Users press this button with the thumb hundreds of times a day to work a pipette's plunger, and turn it to set the volume. Heights are from the upper end of the plunger's tubular stem.

- Stem: 10.5 mm outside, bored to 9.1 mm for 8.5 mm. A 9.7 mm groove lies 2.9 to 4.2 mm below its end. The button must hold it.
- Rod inside the stem: hexagon, 3 mm across flats, ending at 5 mm. A cross hole at 3.45 mm takes a pin of 1.2 x 12 mm.
- Grip ring, snapped on from above: 16 mm bore, from 2.4 to 6 mm. Two barbs in line with the pin reach in to a radius of 7.6 mm, with their tops at 4.4 mm. At right angles to them, two slots 1.5 mm wide and high reach a radius of 8.8 mm.

Allow for 50 N of thumb force and 0.3 N·m of twist, ethanol wipes and steam at 121 °C. We need 60,000 a year.

Thumb force goes into both stem and rod, and twist into the rod, so the button needs a firm seat on each.

It is moulded in PP, which stands ethanol and steam. Two slides form the hub's barb, the groove and the cross hole.

The shoulder rests on the stem's end: 50 N / 21.5 mm² = 2.3 MPa. Below it an 8 mm hub enters the bore: its top 3 mm presses in with 0.08 mm of interference, and below the barb it tapers to lead in. A 9.5 mm barb springs into the stem's groove, so the stem can't slip off.

The hexagonal socket is 2.92 mm across flats at the top and opens downward by 0.6° a side. It grips the rod's last 6.4 mm, and the wider mouth leads the rod in. The pin secures it through a 1.12 mm hole.

Under the thumb pad a groove leaves a core of 8 mm. The ring's barbs catch in it below the pad's edge, and the pin's ends lie in it, where the ring shuts them in. Two ribs, 1.4 mm wide, key the ring, so fingers can't spin it on the button.

The model, in build123d:

```python
"""Button."""

from build123d import *

BASE = (Align.CENTER, Align.CENTER, Align.MIN)
DRAFT = 0.6
PLAY, GRIP = 0.1, 0.08  # running and press fits in the mouldings
BUTTON_Z, BUTTON_D, BUTTON_H, PAD_D, HUB_L = 263, 20, 7, 16, 8
GRIP_RISE = 2.4
GRIP_H = 3.6
RIB_T = 1.4
RIB_R = 8.7
RIB_H = 1.4
CROSS_Z, CROSS_D, CROSS_L = 266.45, 1.2, 12  # pins the button to the rod; the grip ring shuts it in
STEM_D = 10.5
STEM_SEAT_D = 9.1
STEM_GROOVE, BARB_D = (9.7, 2.9, 1.3), 9.5  # takes the barb on the button's hub
ROD_AF = 3
ROD_TOP_Z = 268


def block(width, y0, y1, z0, z1, mode=Mode.ADD):
    with Locations((0, (y0 + y1) / 2, z0)):
        Box(width, abs(y1 - y0), z1 - z0, align=BASE, mode=mode)


def hexagon(af, z0, z1, mode=Mode.ADD, taper=0):
    with BuildSketch(Plane.XY.offset(z0)) as section:
        RegularPolygon(af / 2, 6, major_radius=False)
    extrude(section.sketch, z1 - z0, taper=taper, mode=mode)


hub_r, barb_z, rim_z = (STEM_SEAT_D + GRIP) / 2, -STEM_GROOVE[1] - PLAY, GRIP_RISE + GRIP_H
with BuildPart() as button:
    with BuildSketch(Plane.XZ):
        with BuildLine():
            Polyline((0, BUTTON_H), (0, -HUB_L), (hub_r - 0.15, -HUB_L), (hub_r - 0.05, barb_z - 1.2), (BARB_D / 2, barb_z - 0.3),
                     (BARB_D / 2, barb_z), (hub_r, barb_z), (hub_r, 0), (STEM_D / 2 + 0.5, 0))
            RadiusArc((STEM_D / 2 + 0.5, 0), (BUTTON_D / 2 - 0.4, GRIP_RISE / 2), -8)
            Polyline((BUTTON_D / 2 - 0.4, GRIP_RISE / 2), (BUTTON_D / 2 - 0.4, GRIP_RISE), (PAD_D / 2, GRIP_RISE), (4, GRIP_RISE + 0.2),
                     (4, 4.3), (PAD_D / 2, 4.5), (PAD_D / 2, rim_z))
            TangentArc((0, BUTTON_H), (PAD_D / 2, rim_z), tangent=(1, 0))
        make_face()
    revolve(axis=Axis.Z)
    block(2 * RIB_R, -RIB_T / 2, RIB_T / 2, GRIP_RISE, GRIP_RISE + RIB_H)
    hexagon(ROD_AF - GRIP, GRIP_RISE, ROD_TOP_Z - BUTTON_Z, Mode.SUBTRACT)
    hexagon(ROD_AF - GRIP, GRIP_RISE, -HUB_L, Mode.SUBTRACT, -DRAFT)
    with Locations((0, 0, CROSS_Z - BUTTON_Z)):
        Cylinder((CROSS_D - GRIP) / 2, CROSS_L, rotation=(90, 0, 0), mode=Mode.SUBTRACT)

result = button.part
```
